When a 3.15 kg floor robot meets a chair leg at 0.3 m/s, this part should touch first, and leave no mark. It sits on the outside of a round bumper of 170 mm radius at its lower edge, 24 mm above the floor, whose wall leans inward by 0.6 degrees going up. At the nose it must hide a notch 12 mm wide that begins 31.4 mm above the floor and the lower edge of a window at 32 mm, yet stay below 35 mm, where sensors look out; it should protect the front from one flank to the other, indoors, for years. The maker needs 60,000 a year.

The knock is small: half of 3.15 kg × (0.3 m/s)² is 0.14 J. A thin band of soft rubber is enough, and EPDM ages well.

I compression mould it to the bumper's own radius and lean. A straight strip would have to be held bent by its glue for the robot's whole life; this one lies at rest.

The band runs from 26 to 33 mm above the floor, so it covers the notch and the window's edge at the nose and stays clear of the sensors. It stands 1.3 mm proud of the wall, which makes it the first thing to touch. Its upper outer edge has a 0.6 mm bevel. The arc covers about 169 degrees and ends 17 mm ahead of the robot's middle line on each side.

The part in CadQuery (millimetres):

```python
"""Rub strip."""

import math
import cadquery as cq

TALL_DRAFT = 0.6
RADIUS = 170
HEIGHT = 82
SKIRT_Z = 24
WINDOW_END = -17
STRIP_Z, STRIP_T = (26, 33), 1.3


def lean(height, angle=TALL_DRAFT):
    return height * math.tan(math.radians(angle))


low, high = STRIP_Z
on = lambda z: RADIUS - lean(z - SKIRT_Z) + 0.03

strip = (
    cq.Workplane("XZ")
    .polyline([
        (on(low), low),
        (on(low) + STRIP_T, low),
        (on(high) + STRIP_T, high - 0.6),
        (on(high) + STRIP_T - 0.6, high),
        (on(high), high),
    ])
    .close()
    .revolve(360, (0, 0, 0), (0, 1, 0))
)
window = (
    cq.Workplane("XY", origin=(-200, 0, 0))
    .box(200 + WINDOW_END, 400, HEIGHT, centered=(False, True, False))
)

result = strip.intersect(window)
```
